This hub joins a crawler's drive shaft to its nylon track wheel. Datum is the shaft's shoulder, positive outward.

The shaft is 20 mm in diameter up to 43.5 mm, with a 6 × 6 × 32 key from 6 to 38 mm that stands 2.5 mm proud. An M8 screw with a 24 × 2 mm washer enters its end and must pull the hub against the shoulder. The wheel's web lies from 12 to 58 mm, with a 40 mm bore, in a recess 102 mm wide. Four M8 screws come through it from outside on a 56 mm circle, the first in line with the key, and end at 2 mm. Round each, a stainless steel sleeve, 12 mm across and 46 mm long, reaches through the web and takes the clamp off the nylon. A flat cover closes the web at 58 mm. Fixed screw heads end 3 mm behind the shoulder.

Torque reaches 80 N m either way, and the wheel may carry 1,140 N at 35 mm, with 680 N outward at its tread, 133 mm below the axis, as the machine skids round. It works in water. 60 a year.

Torque comes in through one key, and that is the tight spot: 80 N m at 10 mm radius is 8,000 N. On 26 mm of straight key, 2.5 mm deep, that presses with about 123 MPa. 7075-T6 takes it with a wide margin, and weighs a third of steel.

The hub is turned from bar, with an 84 mm flange, 12 mm thick, that backs the web and holds the four M8 threads; each screw has 10 mm of grip. A skid adds about 1 kN to the worst one, far below an M8's clamp. A spigot just under 40 mm centres the wheel. It ends at 56 mm, 2 mm short of the cover, so the cover clamps the four sleeves against the flange and doesn't land on the spigot. The sleeves keep the screws tight, where bare nylon would creep.

The bore runs to 44 mm, half a millimetre past the shaft's end, so the end screw really pulls the hub home. A 28 mm pocket, 12 mm deep, takes its washer and head. The keyway is broached right through, 0.3 mm above the key. The metal is left bare; whether it needs anodising in the wet is to be tested.

CAD program (CadQuery, mm):

```python
"""Drive hub."""

import cadquery as cq

LEAD = 0.5  # chamfer of the flange's edges and the pocket's mouth
CAP_D = 84
HUB_PCD = 56
SHAFT_D = 20
SLIP = 0.03
HUB_T, HUB_D, HUB_L, HUB_POCKET_D, HUB_POCKET_H = 12, 40, 56, 28, 12
KEY_W = 6
KEYWAY_R = 12.8

# radius and height
HUB_OUTSIDE = [
    (CAP_D / 2 - LEAD, 0),
    (CAP_D / 2, LEAD),
    (CAP_D / 2, HUB_T - LEAD),
    (CAP_D / 2 - LEAD, HUB_T),
    (HUB_D / 2 - SLIP, HUB_T),
    (HUB_D / 2 - SLIP, HUB_L - 1),
    (HUB_D / 2 - SLIP - 1, HUB_L),
]
HUB_INSIDE = [
    (HUB_POCKET_D / 2 + LEAD, HUB_L),
    (HUB_POCKET_D / 2, HUB_L - LEAD),
    (HUB_POCKET_D / 2, HUB_L - HUB_POCKET_H),
    (SHAFT_D / 2, HUB_L - HUB_POCKET_H),
    (SHAFT_D / 2, 0.8),
    (SHAFT_D / 2 + 0.8, 0),
]

keyway = cq.Workplane("XY").box(KEYWAY_R, KEY_W, HUB_L, centered=(False, True, False))

hub = (
    cq.Workplane("XZ")
    .polyline(HUB_OUTSIDE + HUB_INSIDE)
    .close()
    .revolve(360, (0, 0, 0), (0, 1, 0))
    .cut(keyway)
    .faces("<Z")
    .workplane(origin=(0, 0, 0))
    .polarArray(HUB_PCD / 2, 0, 360, 4)
    .hole(8)
)

result = hub
```
